Swinging about its incoming light path, this bracket carries the right eyepiece tube and mirror block of a stereo microscope; 2,500 a year, at 10 to 40 C. In mm from where path and eyepiece axis cross, it turns on a bridge face 4.5 below, round a 22.96 bush with a shoulder 3.05 above that face and a 29.6 washer pressing 45 N; a fixed 3 mm pin 32 ahead stops it at 2.9 degrees inward and 1.4 outward, and it holds a 3 mm pin, 26.6 inward and 14 up, that links it to the left bracket across the mid-plane, 24.5 inward at the bridge face. The tube, pushed by hand with 5 N, has 4.4 of M26 x 1 thread and seats on a 1 mm dust disc, whose underside lies 60 along an axis rising 35 degrees forward; the block spans 18 inward to 28 outward, 3.4 above the bridge, on M2.5 screws 18.5 behind, 22 outward and 18 behind, and 14 inward and 16 ahead.

The bracket is three plates at angles: one turns on the bridge, one holds the tube, and a sloping one, 3.6 mm thick, joins them in front. I die-cast it in A380 aluminium and mill the sole on both sides.

A single 2.5 mm wall ties the plates together. It stands on the inner side, because the mirror block reaches 28 mm outward. Its outer face lies 21 mm from the path: swung in 2.9 degrees, the sole's front corner moves 43.7 x sin 2.9 = 2.2 mm, to 23.2 mm, and stays short of the mid-plane.

Round the 23 mm pivot bore the sole is milled to 3.0 mm, so the bush's shoulder lets it lift only 0.05 mm. Elsewhere it is 3.4 mm thick, with an ear under the two rear block screws. The stop pin stands in a 5.4 mm hole set 0.4 mm outward, which gives 1.6 / 32 = 2.9 degrees one way and 0.8 / 32 = 1.4 the other.

The tube plate is 5 mm thick and takes the whole tube thread. A lug on the wall holds the link pin.

The part in CadQuery (millimetres):

```python
"""Right bracket."""

import cadquery as cq

STOCK = 0.4


VIEW = 35
SIGHT = cq.Location((0, 0, 0), (1, 0, 0), 90 - VIEW)
SOLE = -4.5
SOLE_T = 3
TUBE_SEAT = 60
BRACKET_X = (-21, 19.5)
EAR = (-6, 26, 22)
SPOT_D = 30.5
SKIN = 2.5
SOLE_TOP = SOLE + SOLE_T + STOCK
BRACKET = [
    (14, SOLE - STOCK),
    (-43.7, SOLE - STOCK),
    *[(SIGHT * cq.Location((0, v, TUBE_SEAT - t))).toTuple()[0][1:] for v, t in ((-19, 0), (18, 0), (18, 5), (-17, 5))],
    (-42, SOLE_TOP),
    (14, SOLE_TOP),
]
BLOCK_SCREWS = [(0, 18.5), (22, 18), (-14, -16)]
STOP_PIN = (0.4, -32)
LINK_PIN = (-26.6, 0, 14)

inner = cq.Workplane("YZ", origin=(BRACKET_X[0], 0, 0))

# sole and tube wall
bracket = inner.polyline(BRACKET).close().extrude(BRACKET_X[1] - BRACKET_X[0])

# ear
bracket = bracket.union(
    cq.Workplane("XY", origin=(0, 0, SOLE - STOCK))
    .polyline([(BRACKET_X[0], BRACKET[0][0]), (18, -22), (EAR[1], -6), EAR[1:], EAR[::2]])
    .close()
    .extrude(SOLE_T + 2 * STOCK)
)

# side web
bracket = bracket.union(
    cq.Workplane("YZ", origin=(BRACKET_X[0], 0, 0))
    .polyline([*BRACKET[:5], (6, 24), BRACKET[-1]])
    .close()
    .extrude(SKIN)
)

# a pin in the right lug runs in the fork of the left
bracket = bracket.union(
    cq.Workplane("ZY", origin=(BRACKET_X[0], 0, LINK_PIN[2] + 1.5))
    .rect(4, 10.8)
    .extrude(9, taper=4.5)
)

# machined sole and spot face
bracket = bracket.cut(cq.Workplane("XY", origin=(0, 0, SOLE)).rect(200, 200).extrude(-10))
bracket = bracket.cut(
    cq.Workplane("XY", origin=(0, 0, SOLE + SOLE_T)).circle(SPOT_D / 2).extrude(-SOLE - SOLE_T)
)

# holes through the sole
sole = cq.Workplane("XY", origin=(0, 0, SOLE - 1))
bracket = (
    bracket
    .cut(sole.circle(23 / 2).extrude(5))
    .cut(sole.pushPoints([STOP_PIN]).circle(5.4 / 2).extrude(5))
    .cut(sole.pushPoints(BLOCK_SCREWS).circle(2.5 / 2).extrude(5))
)

# tube thread
bracket = bracket.cut(
    cq.Workplane(cq.Plane(SIGHT)).workplane(offset=TUBE_SEAT + 0.6).circle(26 / 2).extrude(-8.1)
)

# link pin
bracket = bracket.cut(cq.Workplane("XY", origin=LINK_PIN).circle(2.98 / 2).extrude(4, both=True))

result = bracket
```
